- Joins an upright geared motor to the belt drive below it, and houses their shaft coupling.
- Datum: shaft axis, at the drive's top face.
- Below: a 22 mm bearing stands 2 mm proud. The 10 mm shaft ends at 19 mm.
- Coupling: 25 mm across, from 7 to 33 mm. Its lower clamp screw, 11 mm up and 9 mm off the axis, must be reached from the rail side.
- Gearbox: shaft 19 mm long, which must end 2 mm above the lower one; pilot 32 x 3 mm; four M5 threads on a 40 mm circle. Two of them, in line with the rail, take long screws from the drive below.
- A limit switch hangs on the rail side from one M6 screw, 26 mm up and 17.5 mm off the axis: left on one robot side, right on the other.
- Torque: 3.3 N m.
- 100 a year.

The two shaft ends and their gap fix the height: 19 + 2 + 19 = 40 mm. The block is 58 mm square, milled from 6061 and bored from both ends, then anodised black.

At the foot, a 22 mm bore fits over the proud bearing and centres the block. At the top, a 32 mm seat, 3.5 mm deep, centres the gearbox. Between them a 27 mm bore leaves 1 mm around the coupling.

Four 5.5 mm holes pass through on the 40 mm circle. Two are counterbored 8 mm from below, so block and gearbox can be joined first; the long screws then use the other two. At 3.3 N m each screw sees 3.3 / (4 × 0.02) = 41 N at the gearbox. Only the two long ones hold the block to the drive, so there each sees 3.3 / (2 × 0.02) = 83 N, still little for an M5.

A 6 mm hole lets a key reach the clamp screw. On one robot side the limit switch, 16 mm wide, hangs in the key's way: its edge is 17.5 - 8 = 9.5 mm off the axis, and the key's middle 9 mm. Clamp the coupling before the switch goes on, and take the switch off to reach the screw again. The rail side has two M6 threads, 17.5 mm either side, so one part serves both sides of the robot.

The part in build123d (millimetres):

```python
"""Coupling block."""

import math
from build123d import *

PITCH = {3: 0.5, 4: 0.7, 5: 0.8, 6: 1, 8: 1.25}
TAP_DRILL = {3: 2.5, 4: 3.3, 5: 4.2, 6: 5, 8: 6.8}
CLEAR = {3: 3.4, 4: 4.5, 5: 5.5, 6: 6.6, 8: 9}
SINK_D = 9.5
LEAD_IN = 0.4
GEAR_PILOT = (32, 3)
GEAR_PCD = 40
COUPLING_ROOM = 27
PILOT_DEPTH = GEAR_PILOT[1] + 0.5
REACH_BEARING = (10, 22, 6, 13.8)
COUPLING_BLOCK, COUPLING_FLOOR, BLOCK_R, GEAR_BOLT_SINK = (58, 40), 5, 3, 8
SWITCH = (28, 16, 10)
SWITCH_SPACER, SWITCH_X, SWITCH_THREAD = (6.4, 12, 8), 17.5, 9  # spacer behind the limit switch: bore, diameter, length; its screw's distance from the axis; depth of thread
Y = Vector(0, 1, 0)
UP = Vector(0, 0, 1)
DOWN = Vector(0, 0, -1)
STAND = (Align.CENTER, Align.CENTER, Align.MIN)


def circle(d, z=0, start=45):
    """Four points on a bolt circle."""
    return [(d / 2 * math.cos(math.radians(start + 90 * k)), d / 2 * math.sin(math.radians(start + 90 * k)), z) for k in range(4)]


def drill(d, depth, points, way=DOWN):
    with Locations(*[Plane(Vector(p), z_dir=way) for p in points]):
        Cylinder(d / 2, depth, align=STAND, mode=Mode.SUBTRACT)


def tap(d, depth, points, way=DOWN):
    """Blind threads, drilled three pitches deeper."""
    drill(d, depth, points, way)
    drill(TAP_DRILL[d], depth + 3 * PITCH[d], points, way)


def seat(d, depth, points, way=DOWN):
    """Fitting bores with a lead-in."""
    drill(d, depth, points, way)
    with Locations(*[Plane(Vector(p), z_dir=way) for p in points]):
        Cone(d / 2 + LEAD_IN, d / 2, LEAD_IN, align=STAND, mode=Mode.SUBTRACT)


KEY_HOLE_D = 6
REACH_COUPLING_Z = 7
COUPLING_KEY = (-9, COUPLING_BLOCK[0] / 2, REACH_COUPLING_Z + 4)
GEAR_BOLTS = [(i * GEAR_PCD / 2, 0) for i in (-1, 1)]
INNER_SWITCH = [(i * SWITCH_X, COUPLING_BLOCK[0] / 2, SWITCH_SPACER[2] + SWITCH[0] - 10) for i in (-1, 1)]

side, high = COUPLING_BLOCK
with BuildPart() as block:
    with BuildSketch():
        RectangleRounded(side, side, BLOCK_R)
    extrude(amount=high)
    seat(GEAR_PILOT[0], PILOT_DEPTH, [(0, 0, high)])
    drill(COUPLING_ROOM, high - COUPLING_FLOOR, [(0, 0, high)])
    seat(REACH_BEARING[1], COUPLING_FLOOR, [(0, 0, 0)], UP)
    drill(CLEAR[5], high, circle(GEAR_PCD, start=0), UP)
    drill(SINK_D, GEAR_BOLT_SINK, GEAR_BOLTS, UP)
    drill(KEY_HOLE_D, side / 2, [COUPLING_KEY], -Y)  # for the coupling's key
    tap(6, SWITCH_THREAD, INNER_SWITCH, -Y)  # for the limit switch, on either side

result = block.part
```
